A saw carriage of about 950 kg runs on two rails. Design the one that bears weight only; the other does the guiding, so this one must let the shoes shift sideways a little.

Underneath is a level epoxy bed, 5 mm thick, over an iron beam with ten M8 holes tapped 18 mm deep. They lie on one line at 450 mm pitch, symmetrical about the beam's middle. On top run two flat bronze shoes, 120 mm long and 50 mm wide. Their backs are 60 mm above the bed, and they are 35.5 mm thick. Shoe travel ends 2160 mm either side of the middle, against buffers. These stand on rough-cast pads of the beam, which rise 10 mm above the bed and begin at the same 2160 mm.

The load is 2.3 kN on each shoe, and up to 8.3 kN when the blade jams. There is oil round the rail and bellows over it, but some grit will get in. Make 150 a year.

The shoes leave 24.5 mm between bed and sliding face. That is 25 mm cold-drawn flat bar with 0.25 mm ground off top and bottom. The bar is C45, 50 mm wide like the shoes and 4310 mm long, so the shoes are carried almost up to the buffers. The edges stay as drawn, since nothing runs on them.

The room between the cast pads is 4320 mm, and a casting this long can be some millimetres out, so a bar of the full 4320 mm might not go in. The 10 mm that it is shorter leave 5 mm at each end, and a shoe at its buffer overhangs the bar by only 5 of its 120 mm.

Pressure is 2300 N / (120 x 50 mm²), about 0.4 MPa, and 1.4 MPa in a jam, so wear depends on oil and grit, not on load. A plain flat top gives the shoes the sideways freedom they need.

Ten M8 screws hold the bar down in 9 mm holes. The countersinks are opened to 18.9 mm, which sets the heads 0.5 mm under the sliding face, so a shoe cannot catch one even after some wear. The cones centre the screws, so a pitch error over the long row may mean easing a hole at fitting.

The model, in CadQuery:

```python
"""Feed way."""

import cadquery as cq

BAYS, BAY_PITCH = 10, 450
WAY_STOCK = 0.25  # ground off each face of the drawn bars
FLAT_WAY = (50, 25 - 2 * WAY_STOCK)
WAY_L = 4310  # ends 5 short of each of the beam's rough-cast buffer pads
WAY_SCREWS = [(k - (BAYS - 1) / 2) * BAY_PITCH for k in range(BAYS)]
CLEAR = {3: 3.4, 4: 4.5, 5: 5.5, 6: 6.6, 8: 9, 10: 11, 12: 13.5, 16: 17.5, 20: 22}  # ISO 273, medium

WAY_SINK = 0.5  # the screws lie this far under the sliding face
section = FLAT_WAY
length = WAY_L
screws = WAY_SCREWS
size = 8

way = (
    cq.Workplane("XY")
    .box(length, *section)
    .faces(">Z")
    .workplane()
    .pushPoints([(x, 0) for x in screws])
    .cskHole(CLEAR[size], 2.24 * size + 2 * WAY_SINK, 90)
)

result = way
```
